Needed: 1,500 a year of the lower left side cover of a floor-cleaning robot. It hides the drive wheel and keeps splashes in.

Datum: centre plane x = 0, floor z = 0, y rearward.

- Chassis flange: outer face x = 250, with 4.5 mm holes at (y, z) = (-60, 145), (40, 145), (140, 145) and (100, 108), reached from inside.
- The base's common outer surface: x = 271 at y = -46, bowed to a 4,000 mm radius, round a 92 mm rear corner to the tail cover's end at x = 175.6. The back stands at y = 292 on the centre plane, bowed to 2,000 mm; above z = 150 it draws in, to y = 273 at z = 167.
- Side panel above, from z = 167.8; behind y = 178 the rear cover, from about z = 168 to 169.
- Bumper ahead, ending at y = -85.6; it moves back 2.5 mm.
- A removable hatch from y = -158 to 66, up to z = 116, with 8 mm corners.
- Tyre: 140 mm, axle at y = 146, z = 70, outer face x = 228.
- Behind the tyre a hand must reach a brake lever about 100 to 120 mm up.
- At least 20 mm above the floor. Wet floors, kicks, neutral cleaner.

This is a thin curved cover with hidden fixings, wanted by the thousand, so I mould it in ABS, which takes kicks and neutral cleaner. The wall is 3 mm, and thins to about 2.3 mm at the top edge of the rear corner, where the base draws in.

Four bosses reach 14 to 18 mm from the wall to the chassis flange. Thread-forming screws of 4.2 mm enter them from inside, and the pilot holes stop short of the outer wall, so no screw shows. The bosses lie along x, which is also the way the mould opens.

The lower edge does two jobs. Beside the wheel it drops to about 24 mm to hide the tyre and catch splashes. From just ahead of the axle it climbs, to 106 mm at y = 205, and leaves a way in for the hand that works the brake lever. The tyre reaches back to y = 216, so the wall alone would leave most of its lower rear quarter in view and let splashes out there. A soft flap covers that place.

The front end starts at y = -82.6, 3 mm behind the bumper, so 0.5 mm remains when the bumper is pushed home. The hatch has a 1.2 mm gap, and the tail a 0.8 mm seam.

Behind the last screw, at y = 140, about 190 mm of wall runs on round the corner. If nothing held its end, the straight stretch alone, 58 mm long and about 100 mm high (I = 100 × 3³ / 12 = 225 mm⁴, E = 2,200 MPa), would let a push of 10 N on the end, 87 mm to the side, move it by 10 × 87² × 58 / (2,200 × 225) = 9 mm, and a kick could drive it in behind the tail. So two level ribs stand inside that end, at z = 133 and 145, and reach on to x = 155, between the tail and the chassis' rear flange, whose outer face lies at y = 268 and which ends at x = 165. They have 0.5 mm of play on each side, and the cover still slides on from the side. A push of 200 N on the end, midway between the ribs, bears on the flange 11 mm further on, and bends each rib, 1.4 mm thick and 12 mm deep there, to 100 × 11 × 6 / (1.4 × 12²) = 33 MPa; ABS yields at about 40 MPa. Level with the upper rib, that rib bears the push alone and yields at about 100 × 40 / 33 = 120 N, and higher up at less, so a hard kick there can still bend it. The ribs run along the mould's pull, so they grow by 0.5° a side, from 1 mm at the tip to 2.1 mm at the wall. That is 70% of the wall, which keeps sink marks faint.

The top and lower edges run up to 95 mm along x, from the widest place round the same corner to the tail, and without draft they would scrape along the mould. Both draw in by 0.5° toward the tail, 0.8 mm in all, to leave it cleanly. At the seam they therefore stand 0.8 mm inside the tail's edges, and the gap under the rear cover grows to about 1.7 mm.

Beside the tyre's lower rear quarter a flap of soft polyurethane, 1.5 mm thick, is glued inside the wall from y = 125 to 216, on a band 10 mm high along the lower edge, and hangs to 25 mm above the floor. It hides the tyre and stops the splashes, and the hand that reaches for the brake lever pushes it aside. It hangs 28 mm or more outside the tyre. It is cut from sheet as a piece of its own, so the model below, which is the moulding, leaves it out.

CAD program (CadQuery, mm):

```python
"""Left skirt. The soft flap glued in beside the tyre is a piece of its own."""

import math
import cadquery as cq

WALL = 3  # all moulded shells
SEAM = 0.8  # gap between two shells
NOSE_BOW, SIDE_BOW, TAIL_BOW = 1300, 4000, 2000  # radii of front, sides and back in plan
BASE_PLAN = (-283, 271, 292, 110, 92, -46)
TAIL_Z, TAIL_Y = 150, 273  # above that height the base draws in to the rear cover
SILL_Z = 35
BELT_Z = 167
SLOT_TOP = 241
SLOT_END = ((-83, BELT_Z), (-88, SLOT_TOP))
HATCH_L, HATCH_TOP, HATCH_R = 224, 116, 8
SKIRT_EDGE = [(70, SILL_Z), (95, 26), (125, 26), (155, 43), (180, 76), (205, 106), (235, 126)]  # (y, z) round the wheel
FAR = 800  # beyond the product
DRAFT = 1


def circles(front, half, rear, nose_r, tail_r, waist):
    """The five circles (centre, radius) of half a plan: front, corner, side, corner, back."""
    nose = (cq.Vector(0, front + NOSE_BOW), NOSE_BOW)
    side = (cq.Vector(half - SIDE_BOW, waist), SIDE_BOW)
    tail = (cq.Vector(0, rear - TAIL_BOW), TAIL_BOW)
    return [nose, touching(nose, side, nose_r), side, touching(side, tail, tail_r), tail]


def touching(first, second, r):
    """The circle of radius r that joins two others."""
    (a, ra), (b, rb) = first, second
    ra, rb, gap = abs(ra - r), abs(rb - r), (b - a).Length
    along, way = (ra * ra - rb * rb + gap * gap) / (2 * gap), (b - a) * (1 / gap)
    return a + way * along + cq.Vector(-way.y, way.x) * math.sqrt(ra * ra - along * along), r


def on_arc(chain, k, part, inset=0):
    """The point that lies that part of the way along the arc of circle k, between its neighbours."""
    centre, r = chain[k]
    ends = [(c - centre) * (1 if r > other else -1) for c, other in (chain[k - 1], chain[(k + 1) % len(chain)])]
    a, b = (math.atan2(v.y, v.x) for v in ends)
    turn = a + part * ((b - a + math.pi) % math.tau - math.pi)
    return centre + cq.Vector(math.cos(turn), math.sin(turn)) * (r - inset)


def both_sides(half):
    return half + [(cq.Vector(-c.x, c.y), r) for c, r in half[3:0:-1]]


def plan_wire(chain, z, inset=0):
    up = cq.Vector(0, 0, z)
    return cq.Wire.assembleEdges(
        [cq.Edge.makeThreePointArc(*(on_arc(chain, k, f, inset) + up for f in (0, 0.5, 1))) for k in range(len(chain))]
    )


def base_chain(rear=BASE_PLAN[2]):
    return both_sides(circles(*BASE_PLAN[:2], rear, *BASE_PLAN[3:]))


def skirt_body(inset=0):
    """The rear of the black base, with its tail."""
    top = BELT_Z + 2 + inset
    rear = BASE_PLAN[2] + (TAIL_Y - BASE_PLAN[2]) * (top - TAIL_Z + inset * 0.45) / (BELT_Z - TAIL_Z)
    wires = [
        plan_wire(base_chain(), 0, inset),
        plan_wire(base_chain(), TAIL_Z - inset * 0.45, inset),
        plan_wire(base_chain(rear + inset * 0.5), top, inset),
    ]
    return cq.Workplane(obj=cq.Solid.makeLoft(wires, True))


CHASSIS_X = 250
BOSS_D, PILOT_D = 8.4, 3.35  # for 4.2 mm thread-forming screws
SKIRT_SEATS = [(CHASSIS_X, y, z) for y, z in ((-60, 145), (40, 145), (140, 145), (100, 108))]


def rod(at, d, length, draft):
    """A round rod from a point along x; with draft it widens as it goes."""
    end = d / 2 + length * math.tan(math.radians(draft))
    return cq.Solid.makeCone(d / 2, end, length, cq.Vector(*at), cq.Vector(1, 0, 0))


def across(points):
    """The prism along x of a (y, z) outline."""
    return cq.Workplane("YZ").polyline(points).close().extrude(FAR, both=True)


def along(points):
    """The prism along y of an (x, z) outline."""
    return cq.Workplane("XZ").polyline(points).close().extrude(FAR, both=True)


def reach(at):
    """How far it is from a seat to the inside of the side wall."""
    x, y, _ = at
    return BASE_PLAN[1] - SIDE_BOW + math.sqrt((SIDE_BOW - WALL) ** 2 - (y - BASE_PLAN[5]) ** 2) - x


HALF = SEAM / 2
HATCH_Y = BASE_PLAN[5]
HATCH_GAP = 1.2


def hatch_opening(gap):
    y0, y1, top = HATCH_Y - HATCH_L / 2 - gap, HATCH_Y + HATCH_L / 2 + gap, HATCH_TOP + gap
    prism = across([(y0, SILL_Z - 20 * gap), (y1, SILL_Z - 20 * gap), (y1, top), (y0, top)])
    return prism.edges("|X").edges(">Z").fillet(HATCH_R + gap)


SKIRT_END = 176  # x of the seam between a skirt and the tail


def skirt_keep(x0, x1):
    """Its top and lower edges draw in toward the tail, so that they leave the mould."""
    slope = math.tan(math.radians(DRAFT / 2))
    step = (BASE_PLAN[1] - x0) * slope
    y = SLOT_END[0][0] + HALF
    side = (
        cq.Workplane("YZ", origin=(x0, 0, step))
        .spline(SKIRT_EDGE, tangents=[(1, -0.5), (1, 0.15)])
        .lineTo(300, SKIRT_EDGE[-1][1] + 4)
        .lineTo(300, BELT_Z + 20)
        .lineTo(y, BELT_Z + 20)
        .lineTo(y, SILL_Z)
        .close()
    )
    above = cq.Solid.extrudeLinear(side.val(), [], cq.Vector(1, 0, -slope) * (x1 - x0))  # all above the lower edge
    below = along([(x0, 0), (x1, 0), (x1, BELT_Z - step + (x1 - x0) * slope), (x0, BELT_Z - step)])  # all below the top edge
    return cq.Workplane(obj=above).intersect(below)


RIB_ZS, RIB_TIP, RIB_ROOT = (133, 145), 155, 220  # ribs that hold the rear end: heights, x of their tips, x of their roots in the wall
RIB_PLAN = [(RIB_TIP, 280.6), (RIB_TIP, 268.6), (RIB_ROOT, 268), (RIB_ROOT, 290), (180, 290), (SKIRT_END, 280.8)]  # (x, y), 0.5 mm clear of chassis flange and tail


def end_rib(z):
    """A level rib, 1 mm thick at its tip, which lies between the tail and the chassis' rear flange."""
    tip = 0.5
    root = tip + (RIB_ROOT - RIB_TIP) * math.tan(math.radians(DRAFT / 2))
    wedge = along([(RIB_TIP, z - tip), (RIB_ROOT, z - root), (RIB_ROOT, z + root), (RIB_TIP, z + tip)])
    plan = cq.Workplane("XY", origin=(0, 0, z - 5)).polyline(RIB_PLAN).close().extrude(10)
    return plan.intersect(wedge).intersect(skirt_body(1))


def make_left_skirt():
    room = skirt_body(WALL)
    for at in SKIRT_SEATS:
        room = room.cut(rod(at, BOSS_D, reach(at) + 10, DRAFT / 2))
    skirt = skirt_body().intersect(skirt_keep(SKIRT_END + HALF, FAR)).cut(room)
    for at in SKIRT_SEATS:
        skirt = skirt.cut(rod(at, PILOT_D, reach(at) - 0.5, -DRAFT / 2))
    skirt = skirt.cut(hatch_opening(HATCH_GAP))
    for z in RIB_ZS:
        skirt = skirt.union(end_rib(z))
    return skirt


result = make_left_skirt()
```
